Needed: the lower jaw that clamps a carbon leaf spring into the ankle of a prosthetic foot. Positions in mm are from the ankle bolt's axis, x forward.

- The spring lies on top. It is 50.8 wide, starts at x = -15, and is flat to x = 13, where it begins to curve down.
- An M10 socket screw comes up on the axis, with a washer 22 across and 2 thick. It is set to 22.5 kN and may reach 33 kN in a strength test, when the plate may yield but must hold.
- Two M5 screws with 8.5 heads come up at (0, ±16.5).
- Two 4 mm dowels at (-7.5, ±14.5) stand 2.5 down out of the spring and must locate the plate.
- The foot shell lies below, so the M10 head should sit as high as it can.
- Sweat and rain get in. Quantity: 2,000 a year.

The spring's flat root sets the plan: 50.8 by 30 mm. A lengthwise channel, 23 mm wide and 3.5 mm deep, takes the washer and lifts the bolt's head by the same 3.5 mm. The 3 mm left above the washer is backed by the spring. The lands on both sides keep the full 6.5 mm, which gives the side screws a seat and the dowels blind holes 3 mm deep, so the dowels can't drop out.

The spring starts to curve down 2 mm before the plate's front edge. The upper edges are therefore rounded to 1.5 mm, so that they don't dig into the laminate.

Aluminium 7075-T6 is strong enough at the set load and light; the channel may yield locally in the strength test. The shape needs only plain milling from flat bar, in two set-ups. It is then tumbled and anodised, which insulates it from the carbon in the wet.

CAD program (CadQuery, mm):

```python
"""Clamp plate."""

import cadquery as cq

WIDTH = 50.8                # spring, keel and clamp plate, at the clamp
SCREW_Y = 16.5
BOLT_HOLE, SCREW_HOLE = 11, 5.5
SCREW_ROW = [(0, SCREW_Y), (0, -SCREW_Y)]
DOWEL_L = 22
DOWEL_X, DOWEL_Y = -7.5, 14.5
DOWEL_PROUD = 3             # above the keel, the ankle's carbon body on top of the spring
DOWEL_FREE = 4.1
DOWEL_ROOM = 0.5            # beyond each end
DOWEL_ROW = [(DOWEL_X, DOWEL_Y), (DOWEL_X, -DOWEL_Y)]
CLEARANCE_HOLES = [((0, 0), BOLT_HOLE), *((place, SCREW_HOLE) for place in SCREW_ROW)]
CLAMP_L, CLAMP_T, CLAMP_CORNER = 30, 6.5, 3
CHANNEL_W, CHANNEL_DEPTH = 23, 3.5
LAND_BEVEL = 0.5            # all round the two lands
CLAMP_RELIEF = 1.5          # rounds the edges that the spring bends over
EDGE_BREAK = 0.3
SPRING_T = 6
KEEL_T = 10.5
KEEL_TOP = SPRING_T + KEEL_T
DOWEL_Z = KEEL_TOP + DOWEL_PROUD - DOWEL_L      # the dowels' lower ends, in the clamp plate


channel = cq.Workplane("XY").box(2 * CLAMP_L, CHANNEL_W, 2 * CHANNEL_DEPTH).translate((0, 0, -CLAMP_T))

plate = (
    cq.Workplane("XY")
    .rect(CLAMP_L, WIDTH)
    .extrude(-CLAMP_T)
    .edges("|Z")
    .fillet(CLAMP_CORNER)
    .faces(">Z")
    .edges()
    .fillet(CLAMP_RELIEF)
    .cut(channel)
    .faces("<Z")
    .edges()
    .chamfer(LAND_BEVEL)
    .faces(">Z")
    .workplane(origin=(0, 0, 0))
)
for place, d in CLEARANCE_HOLES:
    plate = plate.pushPoints([place]).cskHole(d, d + 2 * EDGE_BREAK, 90)
plate = plate.pushPoints(DOWEL_ROW).cskHole(DOWEL_FREE, DOWEL_FREE + 2 * EDGE_BREAK, 90, DOWEL_ROOM - DOWEL_Z)

result = plate
```
